Needed: 300 spur wheels a year, each driving a long tube from the rear of a robot's elbow. Positions are in mm, forward from the gearcase's rear face.

- The tube is 25 in diameter and starts at 37.5. Its 5 mm key seat is open at that end, with the key centred at 42.5.
- A 12 mm rod runs through the tube at another speed. Its bearing, 12 × 28 × 8, sits in this wheel at 28 to 36.
- The mating pinion has 45 teeth of module 1.5, 20°, at 27 to 42, 69 from the tube's axis.
- On the tube's axis, other rotating parts end by 26 and begin again at 53. Beside the wheel, 55.5 from that axis, turns another pinion's hub, 32 in diameter.
- The tube's length scatters, so the wheel must be fixed to the tube itself. A hole in the housing at 46 lets a thin tool in from above.
- Peak torque is 10 N m, reversing, at 3,400 rpm in grease. Unground teeth must accept 0.2 of runout and centre error.

With 69 mm between centres and 45 teeth opposite, the wheel gets 47. Its tips, 73.5 mm across, pass the other pinion's hub with 2.75 mm to spare. A 12 mm face lies within the pinion's and carries about 285 N at peak, near 40 MPa at the root.

The two things inside it meet back to back. From the rear, a 28 mm bore takes the rod's bearing with a light press. From the front, a 25 mm bore takes the tube. Between them stands a 1.5 mm web with a 20 mm hole: one side is the bearing's shoulder, and the other butts on the tube's end.

An M5 set screw at 46 mm holds the wheel on its tube, in line with the housing's hole. The 42 mm hub gives it 8.5 mm of wall.

The blank is turned from 16MnCr5, hobbed, broached and tapped, then case-hardened, and the bores are ground. The broach runs through the whole length, so it leaves a shallow groove in the bearing's seat as well. Teeth are cut 0.075 mm thin for runout.

The part in CadQuery (millimetres):

```python
"""J5 wheel."""

import math
import cadquery as cq

LEAD = 0.5  # lead-in chamfer of seats and shafts
TIGHT = 0.01  # on the diameter: one ring of a bearing is pressed by so much, and the other slides with as much play
BACKLASH = 0.075  # off each gear's teeth, so that a mesh takes up 0.2 of runout and centre error

MODULE, TEETH = 1.5, 47
START, SHOULDER, END = 28, 40, 51.5  # the teeth run from START to SHOULDER, the hub from there to END
HUB_D = 42
SEAT_D, SEAT_END = 28 - TIGHT, 36
COLLAR_D = 20
J5_TUBE_D = 25
J5_TUBE_START = 37.5
KEY_WIDTH, KEY_HEIGHT, KEY_SUNK = 5, 5, 3
SET_SCREW_D, SET_SCREW_Z = 5, 46


def polar(radius, angle):
    return radius * math.cos(math.radians(angle)), radius * math.sin(math.radians(angle))


def flank(module, teeth, root, backlash, tip, count=6):
    """One side of the gap between two involute teeth, from root to tip: (radius, angle from the gap's middle)."""
    pitch, pressure = module * teeth / 2, math.radians(20)
    base, low, high = pitch * math.cos(pressure), pitch - root * module, pitch + tip * module

    def angle(radius):
        roll = math.acos(min(base / radius, 1))
        return math.degrees((math.pi * module / 2 + backlash) / (2 * pitch) - math.tan(pressure) + pressure + math.tan(roll) - roll)

    return [(r, angle(r)) for r in (low + (high - low) * k / count for k in range(count + 1))]


# 20 degree involute teeth, one tooth on +x
side = flank(MODULE, TEETH, 1.25, BACKLASH, 1)
flanks = [[polar(r, 360 * (k + 0.5) / TEETH + way * angle) for r, angle in side[::way]] for k in range(TEETH) for way in (-1, 1)]
outline = cq.Workplane("XY", origin=(0, 0, START))
for points, following in zip(flanks, (*flanks[1:], flanks[0])):
    outline = outline.spline(points).lineTo(*following[0])
wheel = outline.wire().extrude(SHOULDER - START)

hub = (
    cq.Workplane("XY", origin=(0, 0, SHOULDER))
    .circle(HUB_D / 2)
    .extrude(END - SHOULDER)
    .faces(">Z")
    .edges()
    .chamfer(LEAD)
)

# bearing seat, collar and tube seat
bore = (
    cq.Workplane("XZ")
    .polyline([
        (0, START),
        (SEAT_D / 2 + LEAD, START),
        (SEAT_D / 2, START + LEAD),
        (SEAT_D / 2, SEAT_END),
        (COLLAR_D / 2 + LEAD, SEAT_END),
        (COLLAR_D / 2, SEAT_END + LEAD),
        (COLLAR_D / 2, J5_TUBE_START - LEAD),
        (COLLAR_D / 2 + LEAD, J5_TUBE_START),
        (J5_TUBE_D / 2, J5_TUBE_START),
        (J5_TUBE_D / 2, END - LEAD),
        (J5_TUBE_D / 2 + LEAD, END),
        (0, END),
    ])
    .close()
    .revolve(360, (0, 0), (0, 1))
)

roof = J5_TUBE_D / 2 - KEY_SUNK + KEY_HEIGHT + 0.3
keyway = cq.Workplane("XY", origin=(0, 0, START)).box(roof, KEY_WIDTH, END - START, centered=(False, True, False))

# the set screw comes in from +y
set_screw_hole = cq.Workplane("XZ", origin=(0, 0, SET_SCREW_Z)).circle(SET_SCREW_D / 2).extrude(-32)

result = wheel.union(hub).cut(bore).cut(keyway).cut(set_screw_hole)
```
